The last gear of a small underwater thruster sits on the fore end of its 4 mm propeller shaft, which has a flat 0.5 mm deep along its first 4.8 mm. It is driven by a nylon pinion with 12 teeth, module 0.7, 20 degrees and a profile shift of +0.3, whose axis is 11.9 mm away and which reaches from 0.5 to 5.8 mm behind the shaft's end; a larger gear on the same axis begins there, and a fixed stop lies 0.5 mm behind the shaft's end. The step must slow the shaft by 1.83 to 1 and carry 24 mN·m when the propeller jams, in grease, for 40,000 thrusters a year.

A ratio of 1.83 from 12 teeth asks for 22. A profile shift of -0.3 balances the pinion's +0.3 and keeps the axes 11.9 mm apart. Acetal suits a nylon partner and moulds accurately.

The wheel is 3.9 mm wide. It seats where the shaft's flat ends and stays 0.4 mm clear of the fixed stop in front. When the propeller jams, the teeth carry 24 / 7.7 = 3.1 N.

The bore copies the shaft's flat, so torque passes by shape. It is 0.06 mm undersize and grips the shaft without a fastener.

A ring-shaped groove 2 mm deep in the fore face separates hub from rim. Without it the wheel would be a thick disc that shrinks unevenly and pulls the teeth out of round. All teeth lie in one half of the mould, and the gate is on a face.

The part in build123d (millimetres):

```python
"""Shaft wheel. z runs aft along the shaft, whose fore end is at z = 4."""

import math
from build123d import *

THIN = 2
MODULE = 0.7
WHEEL_TEETH = 22
SHIFT = 0.3
BACKLASH = 0.14
SHAFT_D = 4
FLAT = 0.5
SLOW_MESH = (4.5, 9.3)


def slope(degrees):
    return math.tan(math.radians(degrees))


def steps(first, last, count):
    return [first + (last - first) * k / count for k in range(count + 1)]


def closed(runs):
    """The runs, with a line across each gap between them."""
    return [r for a, b in zip(runs, runs[1:] + runs[:1]) for r in ([a] if a[-1] == b[0] else [a, [a[-1], b[0]]]) if len(r) > 1]


def wire(runs, plane, inset=0.0):
    """The outline, counter-clockwise on the plane, moved inward by inset."""
    edge = lambda run: Edge.make_line(*run) if len(run) == 2 else Edge.make_three_point_arc(*run) if len(run) == 3 else Edge.make_spline(run)
    runs = moved = [[Vector(p) for p in run] for run in runs]
    if inset:
        normals = [[Vector(-t.Y, t.X) for t in map(edge(run).tangent_at, run)] for run in runs]
        moved = [[p + n * inset for p, n in zip(run, ns)] for run, ns in zip(runs, normals)]
        for k, run in enumerate(runs):
            a, b = normals[k - 1][-1], normals[k][0]
            moved[k - 1][-1] = moved[k][0] = run[0] + (a + b) * (inset / (1 + a.dot(b)))
    return Wire([edge([plane.from_local_coords(p) for p in run]) for run in moved])


def level(z):
    return Plane.XY.offset(z)


def prism(runs, start, end, draft=0.0, inset=0.0, on=level):
    """The outline drawn from start to end, narrowing by the draft."""
    first = wire(runs, on(start), inset)
    if not draft:
        return Solid.extrude(Face(first), on(end).origin - on(start).origin)
    return Solid.make_loft([first, wire(runs, on(end), inset + abs(end - start) * slope(draft))], True)


def rod(u, v, start, end, d, draft=0.0, on=level):
    """A round post, d across at start, narrowing by the draft."""
    base = Plane(on(start).from_local_coords((u, v)), z_dir=on(end).origin - on(start).origin)
    high = abs(end - start)
    return Solid.make_cone(d / 2, d / 2 - high * slope(draft), high, base) if draft else Solid.make_cylinder(d / 2, high, base)


def d_section(d, flat, at=(0, 0)):
    """A circle with a flat on its +y side."""
    y = d / 2 - flat
    x = math.sqrt(d * d / 4 - y * y)
    left, foot, right = ((at[0] + u, at[1] + v) for u, v in ((-x, y), (0, -d / 2), (x, y)))
    return closed([[left, foot, right], [left]])


def gear_outline(teeth, shift, turn=0.0):
    """Involute teeth of 20 degrees; one stands on +x, unless turned by a share of the pitch."""
    pitch, pressure = MODULE * teeth / 2, math.radians(20)
    base, tip, root = pitch * math.cos(pressure), pitch + MODULE * (1 + shift), pitch - MODULE * (1.25 - shift)
    involute = lambda r: math.sqrt(max((r / base) ** 2 - 1, 0)) - math.acos(min(base / r, 1))
    half = (MODULE * (math.pi / 2 + 2 * shift * math.tan(pressure)) - BACKLASH / 2) / (2 * pitch) + involute(pitch)
    radii, runs = steps(max(base, root), tip, 2), []
    for k in range(teeth):
        on = lambda r, side: (r * math.cos(a := 2 * math.pi * (k + turn) / teeth + side * (half - involute(r))), r * math.sin(a))
        runs += [[on(root, -1)], [on(r, -1) for r in radii], [on(r, 1) for r in radii[::-1]], [on(root, 1)]]
    return closed(runs)


low, high = SLOW_MESH[0] + 0.4, SLOW_MESH[1] - 0.5
with BuildPart() as part:
    add(prism(gear_outline(WHEEL_TEETH, -SHIFT), low, high))
    add([prism(d_section(SHAFT_D - 0.06, FLAT), low, high), rod(0, 0, low, low + THIN, 10.8, 3) - rod(0, 0, low, high, 6.6, -3)], mode=Mode.SUBTRACT)

result = part.part
```
